Each wheel of a small outdoor vehicle hangs on a swing arm, whose aluminium hub turns on two sealed ball bearings. Something must hold the bearings' inner rings apart on the pin.

- The pin is steel, 20 mm in diameter.
- The bearings are 20 × 42 × 12 mm. Shoulders in the hub, 46 mm apart, locate the outer rings from inside.
- The inner rings' side faces reach from 20.6 to 27 mm in diameter. Nothing else on the bearings may be touched.
- Between the bearings the hub's bore is 36 mm, and it turns round this piece.
- A nut clamps both inner rings and this piece against the pin's shoulder with 20 kN.
- The bearings must keep their setting from -10 to 45 °C.
- 240 a year.

The inner rings must stand exactly as far apart as the hub's shoulders, or the nut loads the balls sideways. So the piece is a plain tube, 46 mm long when clamped, and the squareness and length of its ends are what matter. It is drilled and turned from bar, parted off and faced to length.

I make it of 6061, like the hub, so that both grow alike. A steel tube would differ from the hub by about 0.015 mm over 30 K.

The bore is 20.2 mm, to slide over the pin. The outside is 26 mm, which stays on the inner rings and 5 mm clear of the hub. With 0.3 mm chamfers outside, 173 mm² of each end bears on the rings, so 20 kN presses with 115 MPa, well below the alloy's yield.

The free tube is 46.06 mm long. Over its full section of 210 mm², 20 kN shortens it by 0.06 mm, and the hub does not shorten with it. With a tube made 46 mm long, the inner rings would stand 0.06 mm too close, and the nut would load the balls sideways once their play is used up. Made 46.06 mm long, it measures 46 mm when clamped.

CAD program (FreeCAD, mm):

```python
"""Pivot spacer."""

import FreeCAD as App
import Part
from FreeCAD import Vector

PIN_D = 20
PIVOT_HUB_XS = (140, 210)
SQUEEZE = 0.06  # the nut shortens the tube by this much, to 46 mm


def chamfered(corners):
    """(radius, z) points of a turned outline from its (diameter, z) or (diameter, z, chamfer) corners."""
    points = [Vector(c[0] / 2, 0, c[1]) for c in corners]
    out = []
    for k, corner in enumerate(corners):
        ways = [(points[j % len(points)] - points[k]).normalize() for j in (k - 1, k + 1)]
        out += [points[k] + way * corner[2] for way in ways] if len(corner) > 2 else [points[k]]
    return [(p.x, p.z) for p in out]


def half_section(*corners):
    """The face that is revolved about z for a turned piece."""
    points = [Vector(r, 0, z) for r, z in chamfered(corners)]
    return Part.Face(Part.makePolygon([*points, points[0]]))


PIVOT_SPACER = [(PIN_D + 0.2, PIVOT_HUB_XS[0] + 12), (26, PIVOT_HUB_XS[0] + 12, 0.3), (26, PIVOT_HUB_XS[1] - 12 + SQUEEZE, 0.3),
                (PIN_D + 0.2, PIVOT_HUB_XS[1] - 12 + SQUEEZE)]


def make_pivot_spacer():
    return half_section(*PIVOT_SPACER).revolve(Vector(0, 0, 0), Vector(0, 0, 1), 360)


result = make_pivot_spacer()
Part.show(result)
```
